Liquid in a lander's spherical tanks must not swirl or surge as the vehicle tilts, or gas reaches the outlet. Design the upright vane that stands in the bottom of each tank, four to a tank at 90°, 16 a year. From the tank's centre, the 6061 shell, 8 mm thick, has a 592 mm inside radius. A 200 mm round outlet fitting is butt-welded into the bottom, its flat inner face 583.5 below centre and its mouth 60 across. The vanes carry a 300 mm anti-vortex plate whose underside is 440 below centre, and meet a ring baffle, 708 bore and 908 outside, whose underside is 380 below. Everything sits in liquid oxygen or methane at up to 24.5 bar and is heat-treated with the tank.

The vane has liquid at the same pressure on both sides, so only surge bends it, and 2 mm sheet is enough. Its welded edge also stretches with the shell, which at 24.5 bar carries 91 MPa and grows by 0.09%. That puts about 60 MPa into the vane at any thickness, against 170 in the aged welds. It is 6061, to weld to the shell and age with it. A laser cuts the curved outline directly.

The outer edge follows the shell at 591.95 mm radius, drawn 0.05 mm clear. The laser and the formed shell both stray by more, so this edge is cut 2 mm oversize, and each vane is filed down to its place until its top is level and no gap is over 0.5 mm, then welded. The top has two levels: 440 below centre under the anti-vortex plate, and 380 below under the ring baffle. Welded to both, the vane is held along three edges.

It starts 65 mm from the axis, clear of the 60 mm outlet mouth. From there to 115 mm the lower edge is notched to stand 20 mm above the fitting's face, so it never crosses the pressure weld at 100 mm radius. Two 40 mm holes go through the blade.

The model, in FreeCAD:

```python
"""Slosh vane, drawn lying flat: the origin is the tank's centre, and +Y is up.
Carries the vortex plate, rises to the ring baffle, and is notched over the outlet fitting's weld."""

from math import sqrt
import FreeCAD as App
import Part
from FreeCAD import Vector

TANK_R = 600
TANK_WALL = 8
TANK_IN = TANK_R - TANK_WALL
BOSS_FLANGE = 200
BOSS_IN = sqrt(TANK_IN ** 2 - BOSS_FLANGE ** 2 / 4)
BAFFLE_T = 2
BAFFLE_DEPTHS = (160, 270, 380)
VANE_TOP, VANE_FROM, VANE_STEP, VANE_TO, VANE_NOTCH, VORTEX_D = 440, 65, 220, 440, 50, 300

points = [(VANE_FROM + VANE_NOTCH, -TANK_R), (VANE_TO, -TANK_R), (VANE_TO, -BAFFLE_DEPTHS[2]), (VANE_STEP, -BAFFLE_DEPTHS[2]),
          (VORTEX_D / 2 + 10, -VANE_TOP), (VANE_FROM, -VANE_TOP), (VANE_FROM, 20 - BOSS_IN), (VANE_FROM + VANE_NOTCH, 20 - BOSS_IN)]
outline = Part.makePolygon([Vector(x, y, 0) for x, y in points + points[:1]])
piece = Part.Face(outline).extrude(Vector(0, 0, BAFFLE_T))
piece = piece.common(Part.makeCylinder(TANK_IN - 0.05, BAFFLE_T))
for x, y in ((130, -500), (220, -490)):
    piece = piece.cut(Part.makeCylinder(20, BAFFLE_T, Vector(x, y, 0)))

result = piece
Part.show(result)
```
